Design the axle for a 15 kg S300 wire spool (bore from 50.5 mm, 100 to 103 wide) that turns inside a plastic case on a robot arm. All distances are from its mounting face. A steel plate there has four holes for M6 on a 76 mm circle, screwed from behind. The case's back wall, 2.4 mm thick with a 66 mm hole and four M5 holes on 88 mm, rests at 18. The spool's near side runs at 36. Beyond the spool come a felt, a steel washer whose bore has a flat 13.2 mm off centre, a spring and an M30 x 1.5 nut. The lid's inner face is at 167.6, held by a knob with an M12 stud that enters 20 mm. One per robot, 300 robots a year.

Nearly every surface here is round about one axis, so I turn the axle from 6061-T6 bar. The load is small: 15.7 × 9.81 × 0.05 = 7.7 N m at the spool's shoulder.

A flange of 105 mm, 18 thick, takes M6 threads from below and M5 threads from above. They are staggered by 45°, so they can't meet. A 65 mm step centres the case in its 66 mm hole, and its end at 36 is the spool's shoulder. The seat is 50.3 mm, which gives the smallest spool 0.2 mm of play.

Lifting 15 kg onto a close seat is awkward, so the last 18 mm taper down to 30 mm and guide the spool up. The taper ends at 134, 2 mm inside the narrowest spool, so the felt presses on the spool and not on the axle.

The 30 mm end is threaded for the nut. A flat 13 mm off centre keeps the steel washer from turning, so the spool can't unwind the nut. The axle ends at 167.6 with an M12 thread 22 mm deep, and the knob clamps the lid hard against it.

CAD program (CadQuery, mm):

```python
"""Spool spindle. Its cone lifts the spool onto the seat, and its flat holds the drag washer"""

import cadquery as cq

PITCH = {5: 0.8, 6: 1, 12: 1.75}
LEAD_IN = 0.5

ARM_BACK = 112
SPOOL_PLATE_T = 5
CASE_Y = 135
CASE_H = 76
CASE_WALL = 2.4
CASE_HOLE = 66
CASE_CIRCLE = 88
SPOOL_W = 100
SPOOL_BORE = 50.5
SPOOL_Y = 153
SPINDLE_Y, SPINDLE_FLANGE, SPINDLE_CIRCLE, SPINDLE_THREAD, SPINDLE_FLAT = ARM_BACK + SPOOL_PLATE_T, 105, 76, 30, 13


def tapped(places, d, depth):
    """Holes; threads are plain, with the tap drill three pitches deeper."""
    threads = places.circle(d / 2).extrude(-depth)
    drills = places.circle(tap_drill(d) / 2).extrude(-(depth + 3 * PITCH[d]))
    return threads.union(drills)


def tap_drill(d):
    return round(d - PITCH[d] + 0.01, 1)


CASE_RIM_Z = CASE_H - CASE_WALL
SPINDLE_FLANGE_T, SPINDLE_SEAT, SPINDLE_D = CASE_Y - SPINDLE_Y, SPOOL_Y - SPINDLE_Y, SPOOL_BORE - 0.2
SPINDLE_NECK, SPINDLE_CONE, SPINDLE_L = SPINDLE_SEAT + SPOOL_W - 2, 18, CASE_Y + CASE_H + CASE_RIM_Z - SPINDLE_Y
FLANGE_R, SEAT_R, THREAD_R = SPINDLE_FLANGE / 2, (CASE_HOLE - 1) / 2, SPINDLE_THREAD / 2
SPINDLE_SECTION = [
    (0, 0),
    (FLANGE_R - LEAD_IN, 0),
    (FLANGE_R, LEAD_IN),
    (FLANGE_R, SPINDLE_FLANGE_T - LEAD_IN),
    (FLANGE_R - LEAD_IN, SPINDLE_FLANGE_T),
    (SEAT_R, SPINDLE_FLANGE_T),
    (SEAT_R, SPINDLE_SEAT - LEAD_IN),
    (SEAT_R - LEAD_IN, SPINDLE_SEAT),
    (SPINDLE_D / 2, SPINDLE_SEAT),
    (SPINDLE_D / 2, SPINDLE_NECK - SPINDLE_CONE),
    (THREAD_R, SPINDLE_NECK),
    (THREAD_R, SPINDLE_L - LEAD_IN),
    (THREAD_R - LEAD_IN, SPINDLE_L),
    (0, SPINDLE_L),
]

spindle_knob = tapped(cq.Workplane("XY", origin=(0, 0, SPINDLE_L)), 12, 22)
spindle_plate_holes = tapped(
    cq.Workplane("XY").workplane(invert=True).polarArray(SPINDLE_CIRCLE / 2, 0, 360, 4), 6, 12.6
)
spindle_case_holes = tapped(
    cq.Workplane("XY", origin=(0, 0, SPINDLE_FLANGE_T)).polarArray(CASE_CIRCLE / 2, 45, 360, 4), 5, 11
)
flat = cq.Workplane("XY", origin=(SPINDLE_FLAT, 0, SPINDLE_NECK)).box(
    SPINDLE_THREAD, SPINDLE_THREAD, SPINDLE_L, centered=(False, True, False)
)

spindle = (
    cq.Workplane("XZ")
    .polyline(SPINDLE_SECTION)
    .close()
    .revolve(360, (0, 0, 0), (0, 1, 0))
    .cut(flat)
    .cut(spindle_knob)
    .cut(spindle_plate_holes)
    .cut(spindle_case_holes)
)

result = spindle
```
